- One of two upright plates that hold an FPV camera between a drone's decks and let the pilot set its tilt by hand.
- Datum: the lower deck's top face, directly under the camera's pivot; x towards the tail.
- Upper deck: 35 mm higher.
- Lower deck: 3 mm thick, with a through slot 2.3 mm wide, straight from x = -5 to 7.
- Upper deck: a pocket 2.3 mm wide and 1.2 mm deep, straight from x = 8 to 16.
- Inner slot walls are 19 mm apart, the camera's width.
- Camera: 8.5 g, M2 threads in each side at the pivot, 16.35 mm up, and 5.5 mm behind it.
- Tilt: level to 40° up, with a stop at each end.
- The lens front is 21 mm ahead of the pivot and must see past the plate.
- 4,000 a year, for outdoor use.

The deck slots ask for a flat plate about 2 mm thick, so it is routed from 2 mm phenolic laminate. The camera's weight hardly loads it.

Tabs locate the plate and its shoulders are clamped between the decks, so it needs no screws of its own to the frame. The lower tab is 2.7 mm deep and ends 0.3 mm inside the deck; the upper one is 1 mm high in its 1.2 mm pocket. Round reliefs of 1.1 mm radius at the tab roots let a 2 mm cutter leave the shoulders flat.

The pivot hole is 2.2 mm. An arc slot of the same width, at 5.5 mm radius, guides the second screw. Its ends allow for the screw's 0.2 mm of play, so the stops fall at 0° and 40°. Between hole and slot 3.3 mm of plate remains. The front edge reaches 13 mm ahead of the pivot, short of the lens front.

The part in FreeCAD (millimetres):

```python
"""Camera plate. x runs towards the tail, y up from the lower deck's top face; the datum under the pivot lies at x = -88. The decks clamp its shoulders"""

from math import cos, radians, sin, tan

import FreeCAD as App
import Part
from FreeCAD import Vector

M2 = 2
M2_CLEAR = 2.2
BUTTON_H = 1.65
BASE_T = 3
ARM_T = 6
CENTRE_T = 3
STANDOFF_L = 35
Z_BASE = BUTTON_H
Z_ARM = Z_BASE + BASE_T
Z_CENTRE = Z_ARM + ARM_T
Z_DECK = Z_CENTRE + CENTRE_T
CAMERA_Y = -88
CAMERA_Z = 30
TILT_MOST = 40
LOCK_R = 5.5
CHEEK_T, TAB_PLAY = 2, 0.3
FOOT_TAB, HEAD_TAB, HEAD_TAB_H = (-93, -81), (-80, -72), 1  # from x to x


def outline(corners):
    """A face from its corners (x, y, radius), anticlockwise."""
    points = [Vector(x, y, 0) for x, y, _ in corners]
    arcs = []
    for i, (_, _, radius) in enumerate(corners):
        corner = points[i]
        back = (points[i - 1] - corner).normalize()
        ahead = (points[(i + 1) % len(points)] - corner).normalize()
        half = back.getAngle(ahead) / 2
        inward = (back + ahead).normalize()
        reach = radius / tan(half)
        arcs.append((
            corner + back * reach,
            corner + inward * (radius / sin(half) - radius),
            corner + ahead * reach,
        ))
    edges = []
    for i, arc in enumerate(arcs):
        edges.append(Part.Arc(*arc).toShape())
        edges.append(Part.LineSegment(arc[2], arcs[(i + 1) % len(arcs)][0]).toShape())
    return Part.Face(Part.Wire(edges))


def slot_arc(centre, radius, start, end, width):
    """A face along an arc from start to end in degrees, with round ends."""
    def direction(angle):
        return Vector(cos(radians(angle)), sin(radians(angle)), 0)

    r = width / 2
    middle = (start + end) / 2
    inner, outer = radius - r, radius + r
    start_cap = centre + direction(start) * radius + direction(start - 90) * r
    end_cap = centre + direction(end) * radius + direction(end + 90) * r
    inner_start, inner_end = centre + direction(start) * inner, centre + direction(end) * inner
    outer_start, outer_end = centre + direction(start) * outer, centre + direction(end) * outer
    return Part.Face(Part.Wire([
        Part.Arc(outer_start, centre + direction(middle) * outer, outer_end).toShape(),
        Part.Arc(outer_end, end_cap, inner_end).toShape(),
        Part.Arc(inner_end, centre + direction(middle) * inner, inner_start).toShape(),
        Part.Arc(inner_start, start_cap, outer_start).toShape(),
    ]))


high, relief, pivot = STANDOFF_L, 1.1, Vector(CAMERA_Y, CAMERA_Z - Z_DECK, 0)
plate = outline([(-99, 0, 1), (-72, 0, 1), (-76, 16, 12), (-67, high, 1), (-88, high, 3), (-101, 19, 6)])
plate = plate.extrude(Vector(0, 0, CHEEK_T))
for (start, end), y, reach in ((FOOT_TAB, 0, TAB_PLAY - CENTRE_T), (HEAD_TAB, high, HEAD_TAB_H)):
    for x in (start - relief, end + relief):
        plate = plate.cut(Part.makeCylinder(relief, CHEEK_T, Vector(x, y, 0)))
    tab = Part.makeBox(end - start, abs(reach), CHEEK_T, Vector(start, min(y, y + reach), 0))
    plate = plate.fuse(tab).removeSplitter()
plate = plate.cut(Part.makeCylinder(M2_CLEAR / 2, CHEEK_T, pivot))
# The lock screw's slot, whose ends are the tilt stops
spare = (M2_CLEAR - M2) / 2 / radians(LOCK_R)
slot = slot_arc(pivot, LOCK_R, spare - TILT_MOST, -spare, M2_CLEAR)
plate = plate.cut(slot.extrude(Vector(0, 0, CHEEK_T)))

result = plate
Part.show(result)
```
